A thin formed ABS lid, slightly domed, closes a service opening on a robot's elbow. It can't take screws itself. Something on its underside must draw it down onto the casting.

Heights are from the casting's milled pad:
- two M5 threads in the pad, 48 apart, with at least 15 of pad beyond each along their line, 27 to the inner side and 23 to the outer;
- the lid's underside is about 24 above the pad over one screw and 20 over the other, and falls away toward the outside; its CAD surface is supplied;
- the lid has an 11 mm hole over each screw, and the heads must sit below its surface;
- the lid's far end lies 182 from the middle between the screws;
- the screws are M5 x 20 and should enter the aluminium by 9;
- a hand may pull on the lid with 50 N;
- it is opened perhaps twice a year; 120 pieces a year.

The block fills the space between pad and lid, so tightening the screws cannot bend the lid. Its top follows the lid's underside with a 0.15 gap for glue. Printing in ABS gives that curve without a tool and bonds to the ABS lid.

In plan it is 72 x 32 with 6 mm corners. That leaves 12 beyond each screw, inside the pad's 15. It reaches 20 to the inner side, where the lid is flatter, and 12 to the outer. The bond is some 2,000 mm², so 50 N straight over the block is only about 0.025 MPa. At the lid's far end, 182 from the block's middle, the same pull levers the bond with 9.1 N m. That is at least 0.4 MPa at the block's end if the lid were stiff, and more at the very edge, because a thin lid bends and peels. Whether the glue holds there is still open: pull a bonded lid at its far end with 50 N before any is fitted.

The screw heads bear 11 above the foot: 20 - 11 leaves the 9 mm of thread asked for. Above that, 11 mm counterbores line up with the lid's holes and sink the 5 mm heads. The flat foot lies on the print bed, so the face that meets the casting comes out true.

CAD program (build123d, mm):

```python
"""Hatch block. Bonded under the hatch; two screws draw it onto the elbow housing. The casting's pad lies at z = 180, and the outer side is toward -y."""

from bisect import bisect
from functools import cache
from itertools import accumulate
from math import asin, cos, dist, hypot, pi, radians, sin, tan
from typing import NamedTuple
from build123d import *

PITCH = {3: 0.5, 4: 0.7, 5: 0.8, 6: 1, 8: 1.25, 10: 1.5, 12: 1.75, 16: 2, 20: 2.5}
TAP_DRILL = {3: 2.5, 4: 3.3, 5: 4.2, 6: 5, 8: 6.8, 10: 8.5, 12: 10.2, 20: 17.5}
CLEARANCE = {3: 3.4, 4: 4.5, 5: 5.5, 6: 6.6, 8: 9, 10: 11, 12: 13.5, 16: 17.5, 20: 22}
COUNTERBORE = {4: 9, 5: 11, 6: 11, 8: 15, 10: 20, 12: 22, 20: 36}
LEAD_IN = 0.5
ABOVE = Align.CENTER, Align.CENTER, Align.MIN
CENTRE = ((0, 0),)


class Holes(NamedTuple):
    """Round features from one level of a plane to another: drill, flat (counterbore), sink (countersunk), ream, bore (seat), tap (blind) or thread (through)."""
    plane: Plane
    spots: tuple
    d: float
    start: float
    end: float
    kind: str = "drill"

    @property
    def way(self):
        return 1 if self.end > self.start else -1

    @property
    def pilot_end(self):
        return self.end + self.way * 2 * PITCH[self.d]


class Pocket(NamedTuple):
    """An outline that is cleared from one level of a plane down to another."""
    plane: Plane
    outline: Sketch
    start: float
    end: float


class Bolts(NamedTuple):
    """Screws whose heads bear at one level, and which enter their threads at another."""
    plane: Plane
    spots: tuple
    size: int
    length: int
    head: float
    face: float
    kind: str = "Screw"
    stud: int = 0  # the way in of a spacer, whose shoulder bears on the face itself

    @property
    def way(self):
        return self.stud or (1 if self.face > self.head else -1)

    def on(self, plane):
        return self._replace(plane=plane)

    def clear(self, end=None):
        return Holes(self.plane, self.spots, CLEARANCE[self.size], self.head, self.face if end is None else end)

    def sunk(self, start):
        return Holes(self.plane, self.spots, COUNTERBORE[self.size], start, self.head, "flat")

    def tapped(self, through=None):
        if through is not None:
            return Holes(self.plane, self.spots, self.size, self.face, through, "thread")
        return Holes(self.plane, self.spots, self.size, self.face, self.head + self.way * (self.length + 1.6 * PITCH[self.size]), "tap")


def patch(a0, a1, b0, b1, r=0):
    """A rectangle between two limits each way, with corners of radius r."""
    with BuildSketch() as outline:
        with Locations(((a0 + a1) / 2, (b0 + b1) / 2)):
            Rectangle(abs(a1 - a0), abs(b1 - b0))
        if r:
            fillet(outline.vertices(), r)
    return outline.sketch


def rod(plane, d, start, end, spots=CENTRE, end_d=None, mode=Mode.ADD):
    """Cylinders or cones from one level of a plane to another."""
    low, high = (d, end_d or d) if end > start else (end_d or d, d)
    with Locations(plane.offset(min(start, end))), Locations(*spots):
        if low == high:
            Cylinder(low / 2, abs(end - start), align=ABOVE, mode=mode)
        else:
            Cone(low / 2, high / 2, abs(end - start), align=ABOVE, mode=mode)


def drawn(plane, outline, start, end, taper=0):
    """The solids of an outline drawn from one level of a plane to another, narrowing by its draft."""
    faces = [plane.offset(start).location * (face if face.normal_at().Z * (end - start) > 0 else -face) for face in outline.faces()]
    way = plane.z_dir * (end - start)
    return [Solid.extrude_taper(face, way, taper) if taper else Solid.extrude(face, way) for face in faces]


def prism(plane, outline, start, end, taper=0, mode=Mode.ADD):
    add(drawn(plane, outline, start, end, taper), mode=mode)


def machine(*features):
    """Cuts pockets and holes into the part that is being built."""
    for cut in features:
        if isinstance(cut, Pocket):
            prism(*cut, mode=Mode.SUBTRACT)
            continue
        if cut.kind == "sink":
            rod(cut.plane, 2 * cut.d + 1, cut.start - cut.way / 2, cut.start + cut.way * cut.d / 2, cut.spots, cut.d, Mode.SUBTRACT)
        rod(cut.plane, cut.d, cut.start, cut.end, cut.spots, mode=Mode.SUBTRACT)
        if cut.kind == "tap":
            rod(cut.plane, TAP_DRILL[cut.d], cut.end, cut.pilot_end, cut.spots, mode=Mode.SUBTRACT)
        if cut.kind == "bore":
            rod(cut.plane, cut.d + 2 * LEAD_IN, cut.start, cut.start + cut.way * LEAD_IN, cut.spots, cut.d, Mode.SUBTRACT)


def smooth(rows, at):
    """The row at a station, on curves that pass through the given rows and never overshoot them."""
    k = min(max(bisect([r[0] for r in rows], at) - 1, 0), len(rows) - 2)
    step = rows[k + 1][0] - rows[k][0]
    t = (at - rows[k][0]) / step
    row = [at]
    for c in range(1, len(rows[0])):
        before, here, after = ((rows[i + 1][c] - rows[i][c]) / (rows[i + 1][0] - rows[i][0])
                               for i in (max(k - 1, 0), k, min(k + 1, len(rows) - 2)))
        p, q = (2 * r * here / (r + here) if r * here > 0 else 0 for r in (before, after))
        row.append(rows[k][c] + step * t * (p * (1 - t) ** 2 + here * t * (3 - 2 * t) + q * t * (t - 1)))
    return row


def evenly(points, count):
    """So many points at even steps along a line of points."""
    run = [0, *accumulate(dist(a, b) for a, b in zip(points, points[1:]))]
    picked = []
    for k in range(count):
        s = run[-1] * k / (count - 1)
        i = min(bisect(run, s), len(run) - 1) - 1
        t = (s - run[i]) / (run[i + 1] - run[i] or 1)
        picked.append(tuple(a + (b - a) * t for a, b in zip(points[i], points[i + 1])))
    return picked


def lesser(a, b, blend):
    """The smaller of two sizes, with a round blend where they cross."""
    h = max(blend - abs(a - b), 0) / blend
    return min(a, b) - blend * h ** 3 / 6


def fade(value, start, end):
    """Rises gently from 0 at start to 1 at end."""
    t = min(max((value - start) / (end - start), 0), 1)
    return t * t * (3 - 2 * t)


class Skin(NamedTuple):
    """A cover's outer shape, along x or z, parted at y = seam.

    A row is (along, across from, across to, y from, y to, fullness right of the seam, fullness left of it, lean).
    start and end are (depth, fullness across, fullness in y) of a round end, or None for an open one.
    relief gives y where creases, flats and scoops shape the sides.
    sweep is the radius about the origin to which the corners of the far end are rounded.
    """
    axis: str
    rows: tuple
    seam: float
    start: tuple
    end: tuple
    relief: object
    rings: int
    points: int
    sweep: int = 0


WALL = 3  # of the formed covers
FORM_DRAFT = tan(radians(3))
OVERRUN = 12  # each half runs so far past its seam before it is trimmed


def closing(end):
    """Stations (depth, share of the width, share of the height) over a round end."""
    if not end:
        return []
    depth, across, high = end
    first = asin(0.08 ** (across / 2))
    turns = (first + (pi / 2 - first) * (k / 60) ** 2 for k in range(60))
    return [((1 - cos(t) ** (2 / across)) * depth, sin(t) ** (2 / across), sin(t) ** (2 / high)) for t in turns]


@cache
def net(skin, side):
    """Sections of points on the half of a skin that lies to one side of its seam."""
    first, last = skin.rows[0][0], skin.rows[-1][0]
    low, high = first + (skin.start or (0,))[0], last - (skin.end or (0,))[0]
    stations = [(first + d, a, b) for d, a, b in closing(skin.start)]
    stations += [(low + (high - low) * k / 140, 1, 1) for k in range(141)]
    stations += [(last - d, a, b) for d, a, b in reversed(closing(skin.end))]
    sections = []
    for along, narrow, thin in stations:
        _, a0, a1, y0, y1, n0, n1, lean = smooth(skin.rows, along)
        n, half, crest = n1 if side > 0 else n0, (a1 - a0) / 2 * narrow, abs((y1 if side > 0 else y0) - skin.seam) * thin
        arch = [(cos(t), sin(t)) for t in (pi * k / 120 for k in range(121))]
        arch = [(c / (r := (abs(c) ** n + abs(s) ** n) ** (1 / n)), crest * s / r) for c, s in arch]
        inward = FORM_DRAFT * (fade(along, first + 200, first) - fade(along, last - 200, last))
        section = []
        for share, h in [(1, -OVERRUN), *arch, (-1, -OVERRUN)]:
            off = share * (half - FORM_DRAFT * h / (1 + (h / (max(crest, 60) * (n - 1.7))) ** 2))
            point = along + lean * off + inward * h, (a0 + a1) / 2 + off, skin.seam + side * h
            if skin.sweep and along > 0:
                out = hypot(*point[:2])
                shrink = 1 - (1 - lesser(out, skin.sweep - 1.5 * FORM_DRAFT * h, 12) / out) * fade(narrow, 0.08, 0.2)
                point = point[0] * shrink, point[1] * shrink, point[2]
            section.append((*point[:2], skin.relief(*point)) if h > 1 else point)
        sections.append(evenly(section, skin.points))
    lines = (evenly(line, skin.rings) for line in zip(*sections))
    return [[Vector(s, y, a) if skin.axis == "x" else Vector(a, y, s) for s, a, y in section] for section in zip(*lines)]


@cache
def sculpt(skin, side, inset=0):
    """One half of a skin as a solid, or the room that is left inside a wall of that thickness."""
    grid, hand = net(skin, side), side * (1 if skin.axis == "x" else -1)
    wires = []
    for i, section in enumerate(grid):
        square = (section[len(section) // 2] - section[0]).cross(section[0] - section[-1]).normalized() * hand
        points = []
        for j, point in enumerate(section):
            onward = section[min(j + 1, len(section) - 1)] - section[max(j - 1, 0)]
            if 0 < i < len(grid) - 1:
                inward = onward.cross(grid[i + 1][j] - grid[i - 1][j]) * hand
            else:
                inward = square * (-1 if i else 1) if (skin.end if i else skin.start) else onward.cross(square) * hand
            points.append(point + inward.normalized() * inset)
        wires.append(Wire([Edge.make_spline(points, parameters=list(range(len(points)))), Edge.make_line(points[-1], points[0])]))
    return Solid.make_loft(wires)


JOINT_SIDE = -114  # the flats of turret and elbow that face the upper arm


def elbow_relief(x, z, y):
    """The flat toward the upper arm, and the bulge over the A3 motor, which rises in two creases."""
    if y < 0:
        return -lesser(-y, -JOINT_SIDE, 14)
    top, bottom = 92 + 0.04 * x, -48 + 0.42 * x
    steps = sum(fade(z + inward, top + 11, top - 11) * fade(x - 0.3 * z - inward, -134, -110) for inward in (0, 40))
    return y + 8 * steps * fade(z, bottom - 50, bottom + 5) * fade(x, 340, 60) * fade(y, 40, 100)


ELBOW_SKIN = Skin("x", (
    (-200, 8, 214, -130, 112, 4, 3.2, 0.36),
    (-130, -40, 218, -138, 124, 4.5, 3.4, 0.22),
    (-40, -117, 218, -140, 132, 5, 3.4, 0.06),
    (30, -126, 217, -140, 132, 5, 3.4, 0),
    (150, -72, 213, -136, 122, 4.5, 3, 0),
    (260, -4, 208, -110, 106, 3, 2.6, 0),
    (335, 15, 204, -96, 95, 2.15, 2.1, 0),
    (378, 17, 203, -93, 93, 2, 2, 0),
    (404, 17, 203, -93, 93, 2, 2, 0),
), 0, (36, 3, 3), None, elbow_relief, 56, 48)
GLUE_GAP = 0.15
ELBOW_TOP = 182
HATCH_Z, HATCH_FOOT, HATCH_SPOTS = 192, ELBOW_TOP - 2, ((178, -63), (226, -63))
HATCH_SCREWS = Bolts(Plane.XY, HATCH_SPOTS, 5, 20, HATCH_FOOT + 11, HATCH_FOOT)  # sunk in the top of the hatch
HATCH_HOLES = Holes(Plane.XY, HATCH_SPOTS, COUNTERBORE[5], HATCH_Z + 20, HATCH_Z + 1)

(first, y), (last, _) = HATCH_SPOTS
with BuildPart() as block:
    prism(Plane.XY, patch(first - 12, last + 12, y - 12, y + 20, 6), HATCH_FOOT, 230)
    add(sculpt(ELBOW_SKIN, -1, WALL + GLUE_GAP), mode=Mode.INTERSECT)
    machine(HATCH_SCREWS.sunk(HATCH_HOLES.start), HATCH_SCREWS.clear())

result = block.part
```
